- Supports the free end of a track motor's shaft, outside its chain sprocket.
- Datum: shaft axis, and the outer face of the 4 mm plate that carries the motor. This part stands on that plate.
- Bearing for the shaft: 8 x 16 x 5 mm. The shaft ends 17 mm above the datum face, and the sprocket's outer face is at 10.9 mm.
- The chain leaves toward the driven axle in two parallel runs. Their inner edges lie 11.3 mm either side of the shaft axis, and the chain passes round the shaft at the same radius. It lies 5 to 14 mm above the datum. The axle is 108 mm from the shaft, and the chain is set to 2 mm of sag midway.
- The plate is free from 12 to 41 mm from the shaft, on the axle's side.
- A side plate 3 mm thick lies on the datum face, with a slot 20.2 mm wide that guides this part and takes the motor's torque through it, 10 N m at peak.
- A cover closes the space 18 mm above the datum.
- Peak chain pull is 700 N; about 545 N of it comes here, toward the axle.
- 20 a year.

The only way to the shaft's end is between the chain's two runs, so the bracket is a narrow post with an arm reaching over the sprocket. Its foot is 20 mm wide and slides in the side plate's slot.

At 20 mm up to the top, the post would clear a taut chain by 1.3 mm on each side, but not the slack run. With 2 mm of sag midway, the run hangs in by 4 x 2 x 28 x 80 / 108² = 1.54 mm at 28 mm from the shaft, and would rub on the post by about 0.3 mm. So both sides are cut back by 1.5 mm, to 17 mm across, from 4 mm above the datum to the top, and from 6 mm off the shaft to the far end. That leaves at least 0.8 mm beside the slack run and 1.5 mm of wall beside the screw threads, and the foot still fills the slot. The cut starts with a 3 mm radius, for a 6 mm end mill.

The arm starts 11.7 mm up, 0.8 mm over the sprocket, and is 6 mm thick: 5 for the bearing and a 1 mm lip that stops it. The whole is 17.7 mm high, under the cover by 0.3.

The pull acts 14.2 mm above the foot and tips it: 545 x 14.2 = 7.7 N m. Two M4 screws, 10.5 mm from the foot's far edge, answer with about 370 N each. Two dowels set the position and carry the motor's torque into the foot: 10 N m over the 12.5 mm between them is 800 N each, or 113 MPa of shear in a 3 mm steel pin, which it bears.

Only 2 mm of wall remains beside the bearing, hence 7075. Foot, bearing seat and dowel holes are milled in one set-up, which keeps the bearing in line with the motor.

The part in OpenSCAD (millimetres):

```openscad
// Pinion bracket. It stands between the chain's runs and holds the motor shaft's end; its bearing takes 78% of the chain's pull.

$fn = 96;
eps = 0.01;

DOWEL = 3;
DOWEL_L = 10;
B688 = [8, 16, 5];
SEAT_FIT = 0.02;
SEAT_688 = B688[1] - SEAT_FIT / 2;
OUTER_Z = 249;
CHAIN_Z = 258.5;
SPROCKET_T = 2.8;
MOUNT_T = 4;
BRACKET_W = 20;
BRACKET_L = 28;
BRACKET_STEP = 18;
BRACKET_LIP = 1;
BRACKET_SCREWS = [-27.5, 10];  // x, pitch across
BRACKET_DOWELS = [-34, -21.5];
BRACKET_ARM = CHAIN_Z + SPROCKET_T / 2 + 0.8 - OUTER_Z;
BRACKET_H = BRACKET_ARM + B688[2] + BRACKET_LIP;
// above the foot the sides stand back: from so far off the shaft, and by so much
BRACKET_FOOT = 4;
BRACKET_RELIEF = [6, 1.5];
RELIEF_CORNER = 3;
POINT = tan(31);  // a 118 degree drill's point, per mm of radius

M4 = 4;
M4_DRILL = 3.3;
M4_THREAD = 9.5;
M4_DEPTH = 11.1;
DOWEL_DEPTH = DOWEL_L - MOUNT_T + 3;
BRACKET_BORE = B688[1] - 2;

// A drilled hole, upwards from z = 0, with the drill's point at its end.
module drilled(d, depth) {
    r = d / 2;
    rotate_extrude()
        polygon([[0, -0.5], [r, -0.5], [r, depth], [0, depth + r * POINT]]);
}

// Threads stand at their major diameter.
module tapped() {
    drilled(M4_DRILL, M4_DEPTH);
    translate([0, 0, -0.5])
        cylinder(d = M4, h = M4_THREAD + 0.5);
}

// The slot along x in which something of diameter d moves through travel.
module slide(travel, d) {
    hull()
        for (x = travel)
            translate([x, 0])
                circle(d = d);
}

module rounded_rectangle(size, r) {
    offset(r = r)
        square([size[0] - 2 * r, size[1] - 2 * r], center = true);
}

// The bearing's seat, with a chamfer at its mouth.
module seat() {
    r = SEAT_688 / 2;
    rotate_extrude()
        polygon([
            [0, -eps], [r + 0.3, -eps], [r + 0.3, 0],
            [r, 0.3], [r, B688[2]], [0, B688[2]]
        ]);
}

module bracket() {
    difference() {
        linear_extrude(BRACKET_H)
            difference() {
                slide([-BRACKET_L, 0], BRACKET_W);
                circle(d = BRACKET_BORE);
            }

        translate([-BRACKET_STEP, -BRACKET_W / 2 - eps, -eps])
            cube([2 * BRACKET_L, BRACKET_W + 2 * eps, BRACKET_ARM + eps]);

        // room for the chain's slack run, on either side
        for (s = [-1, 1])
            translate([-BRACKET_RELIEF[0] - BRACKET_L, s * (BRACKET_W - BRACKET_RELIEF[1]), BRACKET_FOOT])
                linear_extrude(BRACKET_H)
                    rounded_rectangle([2 * BRACKET_L, BRACKET_W], RELIEF_CORNER);

        translate([0, 0, BRACKET_ARM])
            seat();

        for (s = [-1, 1])
            translate([BRACKET_SCREWS[0], s * BRACKET_SCREWS[1] / 2, 0])
                tapped();

        for (x = BRACKET_DOWELS)
            translate([x, 0, 0])
                drilled(DOWEL, DOWEL_DEPTH);
    }
}

bracket();
```
